This is the rotating top of a drone's outrunner motor: it joins magnet ring, shaft and propeller hub.

Heights are from the motor's foot, and everything is on one axis:
- Magnet ring: 88 mm bore, 92 mm outside, top face at 36 mm.
- Shaft: 12.03 mm, with a 16 mm head that rests on the part's top at 45 mm.
- Hub: sits on that same top face and takes four M3 screws on a 23 mm circle.
- Upper bearing: its inner ring, 15.8 mm outside, ends at 32 mm and must be touched by this part.
- The fixed bearing post, 34 mm across, also ends at 32 mm; the windings reach 32.5 mm.
- Lift 100 N, torque 3.8 N m, up to 3,700 rpm.
- No openings on top, because of rain; the windings still need moving air.
- 240 a year.

Magnets and shaft must run true to each other, so the bell is turned from 6061-T6 with the ring's spigot and the shaft's bore cut in one chucking. The spigot is 87.95 mm across and 2.5 mm long, and a rim above it sits on the ring's end.

The underside lies at 33.5 mm, 1 mm above the windings. Only a boss of 15 mm goes on down to 32 mm, where it meets the bearing's inner ring and stays off the outer one.

The crown is closed. Six pockets, 5 mm deep, are milled into its underside. They take out mass, and the 2.5 mm ribs left between them stir the air over the windings. Above the pockets 2 mm remains at the rim and 3.5 mm near the middle, where the load arrives.

The hub's seat is 34 mm across. Its M3 threads run right through, 11.5 mm long.

CAD program (OpenSCAD, mm):

```openscad
// Motor bell.

$fn = 192;

MOTOR_D = 92;
BEARING_BORE = 12;
BEARING_W = 6;
BEARING_Z = [5, 26];
RING_TOP = 36;
RING_BORE = 88;
BELL_Z = 33.5;
BELL_TOP = 45;
SEAT_D = 34;
FAN_RIBS = 6;
FAN_DEPTH = 5;
HUB_PCD = 23;
POST_TOP = BEARING_Z[1] + BEARING_W;
eps = 0.01;

// (radius, height) points
BELL_UNDER = [
    [7.5, POST_TOP],
    [7.5, BELL_Z],
    [RING_BORE / 2 - 0.4, BELL_Z],
    [(RING_BORE - 0.05) / 2, BELL_Z + 0.4],
    [(RING_BORE - 0.05) / 2, RING_TOP],
    [MOTOR_D / 2 - 0.5, RING_TOP],
    [MOTOR_D / 2, RING_TOP + 0.5],
    [MOTOR_D / 2, RING_TOP + 2]
];
BELL_OVER = [
    [MOTOR_D / 2 - 1, RING_TOP + 3.5],
    [MOTOR_D / 2 - 4, RING_TOP + 4.5],
    [SEAT_D / 2, BELL_TOP - 3],
    [SEAT_D / 2, BELL_TOP]
];
BELL_INSIDE = [
    [BEARING_BORE / 2 + 0.3, BELL_TOP],
    [BEARING_BORE / 2, BELL_TOP - 0.3],
    [BEARING_BORE / 2, POST_TOP]
];

// Round holes along Z, evenly spaced on the hub's pitch circle
module hub_holes(d, start, end) {
    for (k = [0:3])
        rotate([0, 0, 45 + 90 * k])
            translate([HUB_PCD / 2, 0, start - eps])
                cylinder(d = d, h = end - start + 2 * eps);
}

// The ribs between them stir air through the windings
module fan_pockets() {
    offset(r = 4.5) offset(delta = -4.5)
        difference() {
            circle(RING_BORE / 2 - 2);
            circle(SEAT_D / 2 - 1);
            for (k = [0:FAN_RIBS - 1])
                rotate(k * 360 / FAN_RIBS)
                    translate([0, -2.5 / 2])
                        square([MOTOR_D / 2, 2.5]);
        }
}

module bell() {
    difference() {
        rotate_extrude()
            polygon(concat(BELL_UNDER, BELL_OVER, BELL_INSIDE));
        translate([0, 0, BELL_Z - eps])
            linear_extrude(height = FAN_DEPTH + eps)
                fan_pockets();
        hub_holes(3, BELL_Z, BELL_TOP);
    }
}

bell();
```
